- A warehouse robot crosses wet patches. This part stands behind a drive wheel and keeps what the tread throws off the electrics.
- Positions are from the axle's line, the robot's centreline and the ground.
- Wheel: 180 mm across, axle 90 mm up, from 355 to 405 mm off the centreline. It rises and falls 10 mm.
- It stands on a steel floor plate, top face 30 mm up, whose edge lies 96 mm behind the axle.
- Inboard, the wheel's motor passes rearward, out to 310 mm from the centreline, and moves with the wheel.
- Outboard, a steel rim's inner face is at 393 mm.
- Above, a wheel arch's wall curves over at 122 mm radius about the axle.
- No load but spray and a knock in service. Needed: 2,000 a year.

Nothing loads this wall, so a flat 2 mm piece of DC01 is enough, laser cut and welded to the floor plate along its foot. It needs no bend.

Its neighbours set the outline. It is 76 mm wide, from 314 to 390 mm off the centreline: 4 mm clear of the moving motor and 3 mm short of the rim. Its front face stands 101 mm behind the axle. That leaves 11 mm to the tread, and 5 mm of floor plate in front for the weld.

It is 120 mm high, so its top is 150 mm above the ground. At that distance the arch's wall passes at about 155 mm, so only a few millimetres stay between them. The upper corners are rounded to R6.

The model, in CadQuery:

```python
"""Splash wall. Stands behind a wheel, between its tread and the electrics.

Drawn lying flat: x runs outward from the robot's centreline, y up from the ground, and z through the thickness, from 0 on one face.
"""

import cadquery as cq

CLEARANCE = 25
FLOOR_T = 5
FLOOR_Z = CLEARANCE + FLOOR_T
SPLASH_T = 2
SPLASH_XS = (314, 390)
SPLASH_TOP = 150


wall = (
    cq.Workplane("XY", origin=(SPLASH_XS[0], FLOOR_Z, 0))
    .box(SPLASH_XS[1] - SPLASH_XS[0], SPLASH_TOP - FLOOR_Z, SPLASH_T, centered=False)
    .edges("|Z and >Y")
    .fillet(6)
)

result = wall
```
